We need a cover for the front electronics bay of a spraying drone, 400 a year. It sheds spray and wash water and stays easy to see in a crop when scratched.

Datum: aircraft centre, nose toward −y, z from the ground. The bay's decks span z 378.5 to 422, out to x ±217 at y −188 and forward to y −274.5. A receiver on top, 54 mm across and centred at (0, −116), reaches z 438.

Fix to four posts with M3 threads at z 400. Their end faces lean back 2 degrees. They stand at (±50, −276), facing forward, and (±197.5, −142.6), facing outward and 34 degrees aft.

Two 40 mm square arm tubes leave at z 400, 45 degrees from the nose, on lines through the centre. Rails with tops at z 420 enter from behind, out to x ±162.

The tank behind lifts straight up. Its front is at y −78 out to x ±110, then slopes back to (±156, −52). Folded motor pods, 46 mm in radius, park at (±222, −74).

The cover carries only itself, so it is a thin shell: 2 mm of ABS, coloured through so that scratches stay yellow. Injection moulding forms the shell and the notches for tubes and rails in one step.

The walls have 2 degrees of draft, which matches the posts' faces, so the four screws pull the wall flat. Their 3.4 mm holes are drilled in a jig, square to the wall.

The arm notches leave 0.5 to 1.5 mm beside the tubes and widen below, so the cover drops on from above. The sides narrow to x ±169 at the back, which leaves about 7 mm to the folded pods. The rear edge follows the tank's front at 4 mm or more. In the middle it stands at y −85, 7 mm from the tank, and covers the receiver by 4 mm. An edge at y −95 would leave the last 6 mm of the receiver bare, under a gap of 17 mm.

An arched crown with a slope on each side sheds water and stiffens the roof. The nose has a panel sunk by 2 mm. The inside runs straight behind it, so the wall is 4 mm thick above and beside the panel, and sink marks may show there. It is an undercut in the upright pull, so the mould needs a slide there.

The model, in build123d:

```python
"""Front canopy."""

import functools
import math
from build123d import *

WHEELBASE = 1464
ARM_Z = 400
FRONT_SWEEP, REAR_SWEEP = 45, 32
FRONT_REACH, REAR_REACH = 355, 409  # end of the root tube to the rotor axis
BEAM = 40
FRAME_TOP = ARM_Z + BEAM / 2
RAIL_X = 142
RAIL_OUT = RAIL_X + BEAM / 2
CANOPY_WALL, CANOPY_DRAFT, CANOPY_RIM, CANOPY_EDGE = 2, 2, 376, 4
FRONT_PLAN = [(169, -45, 6), (169, -96, 12), (217, -166, 14), (223, -190, 8), (181, -234, 8), (120, -270, 24), (68, -281, 24)]
FRONT_ROOF = [(-295, 450, 60, 446, 110, 435, 431), (-205, 476, 76, 471, 134, 450, 431), (-125, 488, 94, 484, 158, 458, 435), (-35, 494, 118, 489, 180, 460, 442)]
FRONT_EDGE = [(190, -58), (160, -58), (122, -80), (76, -88), (56, -85)]  # the middle covers the receiver, which ends at y -89
PANEL_W, PANEL_TOP, PANEL_DEEP, NOSE_SCREW_X = 122, 439, 2, 50
TAIL_SCREW_X = 57  # for the rear canopy, which the same functions draw
REAR_PLAN = [(64, 351, 24), (101, 345, 24), (142, 323, 8), (183, 258, 8), (174, 184, 8)]
REAR_ROOF = [(175, 487, 118, 475, 152, 449, 430), (240, 479, 106, 469, 142, 450, 432), (300, 465, 90, 458, 128, 445, 431), (365, 440, 68, 437, 108, 431, 427)]
TANK_TOP = 518
METRIC = {2: (0.4, 2.4, 4, 2.8, 1.5, 3.8), 3: (0.5, 3.4, 5.5, 4, 2.5, 5.5), 4: (0.7, 4.5, 7, 5, 3, 7), 5: (0.8, 5.5, 8, 5, 4, 8.5)}
Z = Vector(0, 0, 1)
CUT, KEEP = Mode.SUBTRACT, Mode.INTERSECT
SIDES = (1, -1)


def tan(angle):
    return math.tan(math.radians(angle))


def polar(r, angle):
    return r * math.cos(math.radians(angle)), r * math.sin(math.radians(angle))


def bolt_circle(d, count=4, start=45):
    return [polar(d / 2, start + k * 360 / count) for k in range(count)]


def both(half, about=0):
    """A whole outline from its +x half."""
    return [(about + p[0], *p[1:]) for p in half] + [(about - p[0], *p[1:]) for p in half[::-1]]


def oblong(u0, u1, v0, v1, r=0):
    return [(u0, v0, r), (u1, v0, r), (u1, v1, r), (u0, v1, r)]


def inset(corners, by, concentric=True):
    """An outline moved inward."""
    points = [Vector(*p[:2]) for p in corners]
    hand = math.copysign(1, sum(a.cross(b).Z for a, b in zip(points, points[1:] + points[:1])))
    moved = []
    for k, (p, corner) in enumerate(zip(points, corners)):
        a, b = (p - points[k - 1]).normalized(), (points[(k + 1) % len(points)] - p).normalized()
        q = p + Z.cross(a + b) * (hand * by / (1 + a.dot(b)))
        r = corner[2] if len(corner) > 2 else 0
        moved.append((q.X, q.Y, r - math.copysign(1, hand * a.cross(b).Z) * by if r and concentric else r))
    return moved


def outline(corners, plane=Plane.XY):
    """A sketch through corners (u, v) or (u, v, radius)."""
    with BuildSketch(plane) as sketch:
        Polygon(*[p[:2] for p in corners], align=None)
        for u, v, *r in corners:
            if any(r):
                fillet(sketch.vertices().sort_by_distance((u, v, 0))[0], r[0])
    return sketch.sketch


def prism(corners, start, end, plane=Plane.XY, mode=Mode.ADD):
    return extrude(outline(corners, plane.offset(start)), end - start, dir=plane.z_dir, mode=mode)


def tapered(corners, start, end, draft, plane=Plane.XY, mode=Mode.ADD):
    smaller = inset(corners, abs(end - start) * tan(draft), False)
    return loft([outline(corners, plane.offset(start)), outline(smaller, plane.offset(end))], ruled=True, mode=mode)


def turned(profile, plane=Plane.XY, mode=Mode.ADD):
    """A profile of (radius, height) revolved about the plane's normal."""
    return revolve(outline(profile, Plane(plane.origin, plane.x_dir, -plane.y_dir)), Axis(plane.origin, plane.z_dir), mode=mode)


def rod(d, start, end, mode=Mode.ADD):
    run = Vector(end) - Vector(start)
    with Locations(Plane(start, z_dir=run)):
        return Cylinder(d / 2, run.length, align=(Align.CENTER, Align.CENTER, Align.MIN), mode=mode)


def hole(at, along, d, depth):
    return {"at": tuple(at), "along": tuple(along), "d": d, "depth": depth}


def clearance(at, along, size, depth):
    return hole(at, along, METRIC[size][1], depth)


def drill(holes):
    """Cuts a table of holes; threads stand at their major diameter."""
    for h in holes:
        at, along, r = Vector(h["at"]), Vector(h["along"]), h.get("ream", h["d"]) / 2
        turned([(0, -1), (r, -1), (r, h["depth"] - 0.6 * r), (0, h["depth"])], Plane(at, z_dir=along), CUT)
        if "tap" in h:
            rod(h["tap"], at - along, at + along * h["tap_depth"], CUT)
        if "countersink" in h:
            turned([(0, 0), (h["countersink"] / 2, 0), (0, h["countersink"] / 2)], Plane(at, z_dir=along), CUT)


def spot(place, *point):
    return (place * Pos(*point)).position


def way(place, direction):
    return spot(place, *direction) - place.position


HEADINGS = (-FRONT_SWEEP, REAR_SWEEP, 180 - REAR_SWEEP, 180 + FRONT_SWEEP)
REACHES = (FRONT_REACH, REAR_REACH, REAR_REACH, FRONT_REACH)
ARMS = [Pos(*at, ARM_Z) * Rot(0, 0, heading) for at, heading in zip(bolt_circle(WHEELBASE, 4, -45), HEADINGS)]
ROOTS = [arm * Pos(-reach, 0, 0) for arm, reach in zip(ARMS, REACHES)]


def roof(rows, wall):
    """All that lies under a roof: an arched crown, a slope to each side and the flat wings."""
    with BuildPart() as under:
        for y, crown, crest_x, crest_z, valley_x, valley_z, eaves in rows:
            half = [(crest_x, crest_z), (valley_x, valley_z), (240, eaves), (240, CANOPY_RIM - 20)]
            corners = [p[:2] for p in inset([(0, crown), *both(half)], wall)]
            with BuildSketch(Plane.XZ.offset(-y)) as section:
                with BuildLine():
                    Polyline(*corners[1:])
                    ThreePointArc(corners[-1], corners[0], corners[1])
                make_face()
                for k, r in ((1, 30 - wall), (-1, 30 - wall), (2, 20 + wall), (-2, 20 + wall)):
                    fillet(section.vertices().sort_by_distance((*corners[k], 0))[0], r)
        loft()
    return under.part


@functools.cache
def canopy_body(front, wall=0):
    """A canopy as a solid; with a wall, the room inside it."""
    plan = inset(both(FRONT_PLAN if front else REAR_PLAN), wall)
    if front and wall:
        plan = [(x, y + PANEL_DEEP * (abs(x) < PANEL_W * 0.6), r) for x, y, r in plan]
    below = 5 + wall
    with BuildPart() as body:
        tapered(inset(plan, -below * tan(CANOPY_DRAFT), False), CANOPY_RIM - below, TANK_TOP, CANOPY_DRAFT)
        add(roof(FRONT_ROOF if front else REAR_ROOF, wall), mode=KEEP)
        top = [e for f in body.faces() if f.normal_at().Z > 0.3 for e in f.edges()]
        eaves = [e for f in body.faces() if abs(f.normal_at().Z) < 0.3 for e in f.edges() if e in top]
        fillet(eaves, CANOPY_EDGE - wall)
    return body.part


@functools.cache
def canopy_openings(front):
    """Notches for the root tubes and the rails, and the front canopy's open back."""
    notch = both([(BEAM + 5, -BEAM), (BEAM / 2 + 1.5, 4 - BEAM / 2), (BEAM / 2 + 0.5, BEAM / 2 + 1, 1)])
    with BuildPart() as openings:
        for root, u in [(ROOTS[0], -86), (ROOTS[3], -86)] if front else [(ROOTS[1], -14), (ROOTS[2], -14)]:
            prism(notch, u - 10, u + 10, Plane(root * Plane.YZ.location))
        if front:
            tapered(both([(190, 0), *FRONT_EDGE]), TANK_TOP, CANOPY_RIM - 20, -0.5)
            prism([(-84, CANOPY_RIM - 20), (-82, FRAME_TOP + 3, 3), (-20, FRAME_TOP + 3), (-20, CANOPY_RIM - 20)], -185, 185, Plane.YZ)
        else:
            prism(both([(RAIL_OUT + 2, CANOPY_RIM - 20), (RAIL_OUT + 0.5, FRAME_TOP + 3, 1)]), -190, -180, Plane.XZ)
    return openings.part


def nose_panel(reach=3):
    """The sunk panel in the nose."""
    nose = Plane(Pos(0, FRONT_PLAN[-1][1], CANOPY_RIM) * Rot(90 - CANOPY_DRAFT, 0, 0))
    with BuildPart() as panel:
        tapered(oblong(-PANEL_W / 2, PANEL_W / 2, -14, PANEL_TOP - CANOPY_RIM, 6), -PANEL_DEEP, reach, -5, nose)
    return panel.part


def canopy_fixings(front):
    """Where the screws meet the inside of a canopy; x points out through the wall."""
    plan = inset(both(FRONT_PLAN if front else REAR_PLAN), CANOPY_WALL + (ARM_Z - CANOPY_RIM) * tan(CANOPY_DRAFT))
    a, b = (Vector(*p[:2]) for p in (plan[2:0:-1] if front else plan[4:2:-1]))
    side, turn = a + (b - a) * (0.35 if front else 0.6), math.degrees(math.atan2((a - b).X, (b - a).Y))
    end_x, end_y, end_turn = (NOSE_SCREW_X, plan[6][1] + PANEL_DEEP, -90) if front else (TAIL_SCREW_X, plan[0][1], 90)
    return [Pos(s * end_x, end_y, ARM_Z) * Rot(0, 0, end_turn) for s in SIDES] + [Pos(s * side.X, side.Y, ARM_Z) * Rot(0, 0, 90 + s * (turn - 90)) for s in SIDES]


WALL_NORMAL = Vector(1, 0, tan(CANOPY_DRAFT)).normalized()


def canopy_holes(front):
    return [clearance(spot(at, *WALL_NORMAL * CANOPY_WALL), -way(at, WALL_NORMAL), 3, 5) for at in canopy_fixings(front)]


front = True

with BuildPart() as shell:
    add(canopy_body(front))
    add(canopy_body(front, CANOPY_WALL), mode=CUT)
    split(bisect_by=Plane.XY.offset(CANOPY_RIM))
    for opening in canopy_openings(front).solids():
        add(opening, mode=CUT)
    if front:
        add(nose_panel(), mode=CUT)
    drill(canopy_holes(front))

result = shell.part
```
